Please design the seat for a drone's rotor motor at the end of its arm. The arm is a level carbon tube, 60 mm in diameter, which ends 46 mm beyond the rotor's axis. The datum is where the two axes cross.

The motor's flat underside lies 50 mm above the datum. It has a 56 mm pilot, 3 mm deep, and four M6 threads at 30 mm along the arm and 38.5 mm to each side. Its turning shaft end, 31 mm across, hangs 7 mm below that face and must run free.

A flat cover closes the tube's open end. It is held by two M4 screws 38 mm above the datum and 22 mm to each side.

The motor lifts with up to 700 N and twists with up to 60 N m. Weight counts here, at the tip of the arm. It works in spray, and we build 6000 a year.

Weight at the arm's tip argues for thin walls, and 6000 a year allows a die for them, so this is an A380 casting. A sleeve 92 mm long surrounds the tube, with 2.9 mm of wall at its sides. It is bonded, and two M6 bolts come up through the tube into threads in the casting.

The motor stands on a flange 88 mm wide and 7 mm thick. The side walls below it are only 66 mm apart outside, so the motor's screws go up beside them, with their heads in the open. The screws are 48.8 mm from the axis, and 60 N m puts 60 / (4 x 0.0488) = 307 N on each.

A round well under the pilot gives the shaft end its room. Three windows in each side, between the tube and the flange, take out metal and leave upright ribs.

The tube's seat is bored and the top face milled. The outer end has the cover's two threads.

The part in FreeCAD (millimetres):

```python
"""Motor mount."""

import FreeCAD as App
import Part
from FreeCAD import Vector
import math

TUBE = 60
TUBE_SOCKET = TUBE + 0.2  # leaves a glue line
MOUNT_HALF, MOUNT_R, MOUNT_TOP, MOUNT_FLANGE = 46, 33, 50, 44
MOUNT_BOLTS = (-36, 36)
MOTOR_BOLTS = [(x, y) for x in (-30, 30) for y in (-38.5, 38.5)]
CAP_SCREWS = [(-22, 38), (22, 38)]
PILOT = 56
CORE_DRAFT, STOCK = 2, 0.5  # in pockets, and what is left on a face for the cutter
UP, DOWN = Vector(0, 0, 1), Vector(0, 0, -1)
EAST = Vector(1, 0, 0)
WEST = Vector(-1, 0, 0)


def tan(angle):
    return math.tan(math.radians(angle))


def oblong(x0, x1, z0, z1, r, y):
    """A rectangle with round corners, upright at y."""
    k = r * (1 - math.sqrt(0.5))
    points = [Vector(x, y, z) for x, z in (
        (x1 - r, z0), (x1 - k, z0 + k), (x1, z0 + r),
        (x1, z1 - r), (x1 - k, z1 - k), (x1 - r, z1),
        (x0 + r, z1), (x0 + k, z1 - k), (x0, z1 - r),
        (x0, z0 + r), (x0 + k, z0 + k), (x0 + r, z0))]
    edges = []
    for i in range(0, 12, 3):
        edges.append(Part.Arc(*points[i:i + 3]).toShape())
        edges.append(Part.LineSegment(points[i + 2], points[(i + 3) % 12]).toShape())
    return Part.Wire(edges)


def punch(x0, x1, z0, z1, corner, mouth, floor, r=1, draft=CORE_DRAFT):
    """The steel that forms a pocket: drafted, with a rounded tip."""
    inset = abs(floor - mouth) * tan(draft)
    steel = Part.makeLoft([
        oblong(x0, x1, z0, z1, corner, mouth),
        oblong(x0 + inset, x1 - inset, z0 + inset, z1 - inset, corner - inset, floor)], True, True)
    return steel.makeFillet(r, [e for e in steel.Edges if abs(e.CenterOfMass.y - floor) < 1e-4])


MOUNT_UNDER, MOUNT_KEEL, MOUNT_END = MOUNT_TOP - 7, MOUNT_R + 0.8, 6
# at, along, diameter, depth, lead
MOUNT_HOLES = [
    (Vector(-MOUNT_HALF, 0, 0), EAST, TUBE_SOCKET, 2 * MOUNT_HALF, 0.8),
    (Vector(0, 0, MOUNT_TOP), DOWN, PILOT + 0.05, 4, 0.5),
    *[(Vector(x, y, MOUNT_TOP), DOWN, 6.6, MOUNT_TOP - MOUNT_UNDER, 0) for x, y in MOTOR_BOLTS],
    *[(Vector(x, 0, -MOUNT_KEEL), UP, 11, MOUNT_KEEL - MOUNT_R, 0) for x in MOUNT_BOLTS],
    *[(Vector(x, 0, -MOUNT_R), UP, 6.6, 8, 0) for x in MOUNT_BOLTS],
    *[(Vector(x, 0, MOUNT_TOP), DOWN, 6, 22, 0) for x in MOUNT_BOLTS],
    *[(Vector(MOUNT_HALF, y, z), WEST, 4, MOUNT_END + 1, 0) for y, z in CAP_SCREWS]]

# the body, along the tube
half = [(MOUNT_R, 1 - MOUNT_R), (MOUNT_R, MOUNT_UNDER), (MOUNT_FLANGE, MOUNT_UNDER), (MOUNT_FLANGE, MOUNT_TOP)]
profile = [(0, -MOUNT_KEEL), *half, *[(-y, z) for y, z in half[::-1]], (0, -MOUNT_KEEL)]
part = Part.Face(Part.makePolygon([Vector(-MOUNT_HALF, y, z) for y, z in profile])).extrude(Vector(2 * MOUNT_HALF, 0, 0))
part = part.makeFillet(28, [
    e for e in part.Edges
    if abs(abs(e.CenterOfMass.y) - MOUNT_R) < 1e-4 and abs(e.CenterOfMass.z - (1 - MOUNT_R)) < 1e-4])

# windows in the sides, which leave a wall round the tube and round the pilot
low, high = 12, MOUNT_UNDER - 0.7
windows = [(4 - MOUNT_HALF, -14.5), (-11.5, 11.5), (14.5, MOUNT_HALF - MOUNT_END)]
tube_wall = Part.makeCylinder(MOUNT_R + 0.25, 2 * MOUNT_HALF, Vector(-MOUNT_HALF, 0, 0), EAST)
pilot_wall = Part.makeCylinder(PILOT / 2 + 2, MOUNT_TOP)
for x0, x1 in windows:
    for side in (1, -1):
        steel = punch(x0, x1, low, high, 2, side * MOUNT_R, side * 6, draft=1.5)
        part = part.cut(steel.cut(tube_wall).cut(pilot_wall))

# the room under the motor's pilot
r = PILOT / 2 - STOCK
room = Part.makeCone(r, r - 26 * tan(CORE_DRAFT), 26, Vector(0, 0, MOUNT_TOP + 1), DOWN)
part = part.cut(room.cut(tube_wall))

for at, along, d, depth, lead in MOUNT_HOLES:
    part = part.cut(Part.makeCylinder(d / 2, depth, at, along))
    if lead:
        part = part.cut(Part.makeCone(d / 2 + lead, d / 2, lead, at, along))

result = part.removeSplitter()
Part.show(result)
```
